- Soft cover for the handle of a selfie stick, held in one sweaty hand while the other pulls the rod out with up to 30 N.
- Measured from the foot of the handle and its long axis, in mm.
- It covers a hard body 25.7 wide, reaching 14.1 forward and 11.6 back. The body's top is at 161.3 and slopes down 31 degrees toward the front.
- On the front a hard panel, 20.3 x 35.3 with 2.5 corners, is centred at height 123. Its face is 17.3 forward, and it is fitted after the cover. The thumb works a button in it.
- Under the foot these stay free: a plug recess 11.4 x 9 centred 5.2 forward, a lamp 8 to the right of it, and a strap eye reaching 7.8 back and 5.7 left.
- A folded clamp lies 13.4 behind the axis.
- Outdoor use; 200,000 a year.

Silicone grips a damp hand and stretches over the body, so the cover needs no glue. It is pressed round a mandrel that leaves by the open top. Except along the thumb area, the bore is 0.4 mm a side smaller than the body, which holds the cover by its own tension. The plain wall is 1.3 mm, and its soft back is the stop for the folded clamp's jaw.

At the foot the cover turns in under the body, so it can't ride up, and the opening leaves socket, lamp and strap eye free. The window is 0.2 mm a side smaller than the panel. The panel keys the cover against the pull on the rod. The rubber also closes on the panel's edge, because the bore is the body's own size from height 100.5 to 145.5: the window stays 19.9 mm wide on the body, and the panel's 20.3 presses into it. With the smaller bore there too, stretching it by 0.4 mm a side would add 2.5 mm to its girth of 89 mm, or 2.8%, and take the window to about 20.5 mm, past the panel. Halfway up it would open further, as no rubber crosses the front there. Over this length the wall at the sides and back is 0.9 mm, and the rest of the cover holds by its tension. The mandrel is 0.4 mm a side thicker there, and stretches the top no more than the body does as it leaves. Round the window the thumb area rises 2 mm over 4 mm ramps, to just under the panel's face. On the body the rise is about 1.6 mm, as the stretched cover round it stands 0.4 mm further out. Three ovals, 8 x 13 mm and 0.9 mm proud, give the fingers a hold lower down.

The part in CadQuery (millimetres):

```python
"""Grip."""

import math
import cadquery as cq

DRAFT = 1
HALF = 13.75
FRONT = -15
BACK = 12.5
HANDLE_TOP = 161.3
SIDE_SAG, FRONT_SAG, BACK_SAG, FRONT_R, BACK_R = 1.2, 1.2, 2, 5, 7
TOP_SLOPE, FOOT_SLOPE, FOOT_CROWN, FOOT_R, FOOT_DROP = 31, 15, 42, 3.6, 1.1
GRIP_T, GRIP_STRETCH, GRIP_DROP, GRIP_LIP = 0.9, 0.4, 0.5, 4
HUMP_Y, HUMP_Z, HUMP_RAMP, HUMP_SAG, HUMP_R = -17, (104.5, 141.5), 4, 0.3, 2.5
OVAL_W, OVAL_L, OVAL_H, OVAL_Z, OVAL_PITCH = 8, 13, 0.9, 12.5, 28
CAP_TOP = 12.5
PANEL_W = 20.3
PANEL_L = 35.3
PANEL_R = 2.5
PANEL_Z = 123
PANEL_HUG = 0.2


def sin(a):
    return math.sin(math.radians(a))


def cos(a):
    return math.cos(math.radians(a))


def tan(a):
    return math.tan(math.radians(a))


def handle_outline(z, inset=0, raised=0):
    """The grip's section at z, or what lies inset inside it; raised runs from 0 to 1 up the ramps of the thumb area."""
    front, sag, corner = (a + (b - a) * raised for a, b in ((FRONT, HUMP_Y), (FRONT_SAG, HUMP_SAG), (FRONT_R, HUMP_R)))
    side_x = lambda y: HALF - SIDE_SAG * (y / FRONT) ** 2
    fy, by = front + sag, BACK - BACK_SAG
    wire = (
        cq.Workplane("XY")
        .moveTo(-side_x(fy), fy)
        .threePointArc((0, front), (side_x(fy), fy))
        .threePointArc((HALF, 0), (side_x(by), by))
        .threePointArc((0, BACK), (-side_x(by), by))
        .threePointArc((-HALF, 0), (-side_x(fy), fy))
        .close()
        .val()
    )
    face = cq.Face.makeFromWires(wire)
    face = face.fillet2D(corner, [v for v in face.Vertices() if v.Center().y < 0])
    face = face.fillet2D(BACK_R, [v for v in face.Vertices() if v.Center().y > 0])
    outline = face.outerWire()
    if inset:
        outline = outline.offset2D(-inset)[0]
    return outline.moved(cq.Location((0, 0, z)))


def handle(z, height, inset=0, raised=0):
    """A straight length of the handle, from z up."""
    return cq.Workplane("XY", obj=handle_outline(z, inset, raised)).toPending().extrude(height)


def foot(inset, top):
    """The handle up to top, from its foot, which is crowned and rises toward the back."""
    r = FOOT_CROWN - inset
    crown = (
        cq.Workplane(cq.Plane((0, FRONT, -FOOT_DROP), (1, 0, 0), (0, -cos(FOOT_SLOPE), -sin(FOOT_SLOPE))))
        .moveTo(-r, FOOT_CROWN)
        .threePointArc((0, inset), (r, FOOT_CROWN))
        .lineTo(r, FOOT_CROWN + HANDLE_TOP)
        .lineTo(-r, FOOT_CROWN + HANDLE_TOP)
        .close()
        .extrude(HANDLE_TOP, both=True)
    )
    return handle(-5, top + 5, inset).intersect(crown).faces("<Z").edges().fillet(FOOT_R - inset)


def above_roof(drop=0):
    """All that lies over the handle's top, which slopes down toward the button."""
    return (
        cq.Workplane("YZ", origin=(0, 0, HANDLE_TOP - drop))
        .polyline([(-20, -20 * tan(TOP_SLOPE)), (0, 0), (20, -20 * tan(DRAFT)), (20, 20), (-20, 20)])
        .close()
        .extrude(20, both=True)
    )


low, high = HUMP_Z
ramp = [(0, 0), (0.25, 0.16), (0.5, 0.5), (0.75, 0.84), (1, 1)]
girth = (OVAL_W ** 2 / 4 + OVAL_H ** 2) / (2 * OVAL_H)
oval = (
    cq.Workplane("YZ")
    .moveTo(0, -girth * OVAL_L / OVAL_W)
    .ellipseArc(girth, girth * OVAL_L / OVAL_W, -90, 90)
    .close()
    .revolve(360, (0, 0, 0), (0, 1, 0))
    .intersect(
        cq.Workplane("XY")
        .box(40, 20, 40, centered=(True, False, True))
        .translate((0, 2 * OVAL_H - girth - 20, 0))
    )
)

grip = (
    foot(0, low - HUMP_RAMP)
    .union(cq.Solid.makeLoft([handle_outline(low - HUMP_RAMP * (1 - u), 0, v) for u, v in ramp]))
    .union(handle(low, high - low, 0, 1))
    .union(cq.Solid.makeLoft([handle_outline(high + HUMP_RAMP * u, 0, 1 - v) for u, v in ramp]))
    .union(handle(high + HUMP_RAMP, HANDLE_TOP - high))
    .cut(above_roof(GRIP_DROP))
)
grip = (
    grip.edges("%ELLIPSE")
    .filter(lambda e: e.Center().z > high + HUMP_RAMP + 5)
    .fillet(0.8)
)
for k in range(3):
    grip = grip.union(oval.translate((0, FRONT - OVAL_H + girth, OVAL_Z + k * OVAL_PITCH)))
grip = grip.cut(foot(GRIP_T + GRIP_STRETCH, HANDLE_TOP))

# along the thumb area the bore is the body's own size, so that the window isn't stretched wider than the panel
grip = grip.cut(handle(low - HUMP_RAMP, high - low + 2 * HUMP_RAMP, GRIP_T))

# opening in the foot
grip = grip.cut(handle(-CAP_TOP, 2 * CAP_TOP, GRIP_LIP))

panel = (
    cq.Workplane("XZ", origin=(0, 0, PANEL_Z))
    .rect(PANEL_W - 2 * PANEL_HUG, PANEL_L - 2 * PANEL_HUG)
    .extrude(-2 * HUMP_Y)
    .edges("|Y")
    .fillet(PANEL_R - PANEL_HUG)
)
result = grip.cut(panel)
```
